- Backing plate for a scissor lift's lower roller track. It carries two rails and lets sensors and a service lock reach the roller from behind.
- Datum: the track's middle; distances run along it.
- Roller: 93 mm in diameter, its centre travelling from −94 to +121 mm, pressing up or down with 22 kN.
- Rails: flats 15.9 × 60.3 mm and 620 mm long, on edge, 95.25 mm apart, fillet-welded on both sides.
- Cross beams carry the lower rail before −174 and beyond +234 mm.
- M18 sensors at −133 and +154 mm, each set up to 11 mm either way and needing 13 mm free of steel all round. Each holder takes two M8 screws, 66 mm apart across the track.
- Lock: a 40 mm pin in a 44 mm bush at −24 mm, held by a 62 mm sleeve that is welded to the plate's back, and a 24 mm feeler at +80 mm.
- All four tracks on a cart should be alike: 48 a year.

Everything here is a hole pattern in a flat plate, so it is laser-cut from 15.9 mm S355, then drilled and tapped M8.

The plate is 620 mm long and 127 mm high, flush with the rails' outer faces. Flush edges leave no ledge for the outer fillet welds, so between the cross beams, from −165 to +225 mm, it stands out 10 mm further above and below. That wider part stops 9 mm short of each beam.

Each sensor window is a slot of 66 × 44 mm. Across it, (44 − 18) / 2 leaves 13 mm; along it, 33 − 11 − 9 leaves the same at either end of the adjustment. The lock's bush is pushed in, and its feeler slides, through holes of 46 and 26 mm, 1 mm clear all round.

Every plate gets all the openings, so one part serves all four places, though sensors may use only some.

CAD program (CadQuery, mm):

```python
"""Sensor track."""

import math
import cadquery as cq

T16 = 15.88
EDGE_BREAK = 0.4  # on cut edges that a hand meets
ARM_HALF = 1000
CENTRE_Y = -1780
ANGLE, ANGLE_LOW, ANGLE_HIGH = 24.5, 8, 28
ROLLER_D = 93
TRACK_L = 620
TRACK_Y = -830
TRACK_RAIL, TRACK_GAP = (60.325, 15.875), 95.25  # two flats, since a roller presses up to 22 kN down or up
TRACK_WELD, TRACK_LAND, TRACK_LAND_ENDS = 6, 10, (-165, 225)  # the rails' fillets, and the land for the outer ones between the track beams
ROLLER_RELIEF = TRACK_WELD + 2  # a chamfer that clears the inner fillets
SENSOR_WINDOW = (66, 44)  # 13 clear of a lift sensor at any setting
LOCK_Y = -854
LOCK_BUSH_D = 44
LOCK_AIR = 1
FEELER_D, FEELER_AT = 24, 104  # beside the pin: below 19 degrees the roller stands before the feeler, from there to the top before the pin
FOOT_Y = CENTRE_Y - ARM_HALF * math.cos(math.radians(ANGLE))
CARRIER_PITCH = 66


def roller_y(angle):
    """Where the roller's centre stands at that arm angle, from the cart's middle; the track's middle lies at TRACK_Y."""
    return FOOT_Y + 2 * ARM_HALF * math.cos(math.radians(angle))


SENSOR_YS = [round(roller_y(angle) + i * (ROLLER_D / 2 - ROLLER_RELIEF)) for angle, i in ((ANGLE_LOW + 1, 1), (ANGLE_HIGH, -1))]
CARRIER_SCREWS = [(0, i * CARRIER_PITCH / 2) for i in (-1, 1)]


def broken(blank):
    """A flat blank with its outline's edges broken on both faces."""
    return blank.faces("<Z or >Z").edges().chamfer(EDGE_BREAK)


def make_track():
    """The track's back. Its two rails are clamped on gauge blocks and fillet-welded to it inside and out."""
    height, (start, end) = TRACK_GAP + 2 * TRACK_RAIL[1], TRACK_LAND_ENDS
    back = cq.Workplane("XY").rect(TRACK_L, height).extrude(T16)
    land = (
        cq.Workplane("XY")
        .center((start + end) / 2, 0)
        .rect(end - start, height + 2 * TRACK_LAND)
        .extrude(T16)
    )
    return broken(back.union(land))


sensors = [(y - TRACK_Y, 0) for y in SENSOR_YS]
windows = cq.Workplane("XY").pushPoints(sensors).slot2D(*SENSOR_WINDOW).extrude(T16)
part = make_track().cut(windows)
for along, d in ((0, LOCK_BUSH_D), (FEELER_AT, FEELER_D)):
    part = part.cut(
        cq.Workplane("XY")
        .moveTo(LOCK_Y + along - TRACK_Y, 0)
        .circle(d / 2 + LOCK_AIR)
        .extrude(T16)
    )
screws = (
    cq.Workplane("XY")
    .pushPoints([(x + dx, y + dy) for x, y in sensors for dx, dy in CARRIER_SCREWS])
    .circle(8 / 2)  # M8
    .extrude(T16)
)

result = part.cut(screws)
```
